Leads of 3.2 mm enter a boat's hull through notches in the rim under its hatch. Each lead already has its plugs on, so it is laid in from above. A seal is needed round it.

- The pocket in the rim is 7 mm wide along the rim and 11 mm across it, with corner radii of 2.5 mm.
- From the pocket's floor to the bottom of the gasket groove above is 5 mm. The lead's centre runs 2.5 mm above the floor, across the rim.
- A 6 mm wide foam gasket runs over the top, along the middle of the rim, and presses down.
- Splashes of fresh water, no standing head.
- The seal must come out again when a lead is changed.
- 42 a year.

A lead with its plugs on cannot be threaded through a ring, so the seal is a split block of soft EPDM. A slit of 0.3 mm runs from the bore up to the top edge; the block is opened, closed on the lead and pushed down into its pocket.

The block is 7.9 mm wide for a pocket of 7 mm. That squeezes it by 11% and shuts the slit. The bore is 2.8 mm, so it grips the 3.2 mm lead. The height of 5 mm brings the top level with the groove's floor, where the gasket covers the end of the slit.

Along the lead it is 6 mm thick. This is the straight length of the pocket between its corner radii, and also the gasket's width. The profile is constant through the thickness, so it is cut from 6 mm sheet without a mould.

The model, in CadQuery:

```python
"""Grommet. Split rubber block; the gasket runs over its top, and its pocket squeezes the slit shut.
y is up and z runs along the lead; the origin is the bore's centre on one face, 2.5 above the pocket's floor."""

import cadquery as cq

RIM_H = 10
GROOVE_DEPTH = 2.5
PORT_FLOOR = 2.5
GROMMET_W, GROMMET_T, GROMMET_BORE, GROMMET_SLIT = 7.9, 6, 2.8, 0.3  # squeezed 11% by its pocket

high = RIM_H - GROOVE_DEPTH - PORT_FLOOR
slit = (
    cq.Workplane("XY")
    .rect(GROMMET_SLIT, high)
    .extrude(GROMMET_T)
    .translate((0, high / 2, 0))
)
grommet = (
    cq.Workplane("XY")
    .rect(GROMMET_W, high)
    .circle(GROMMET_BORE / 2)
    .extrude(GROMMET_T)
    .cut(slit)
)

result = grommet
```
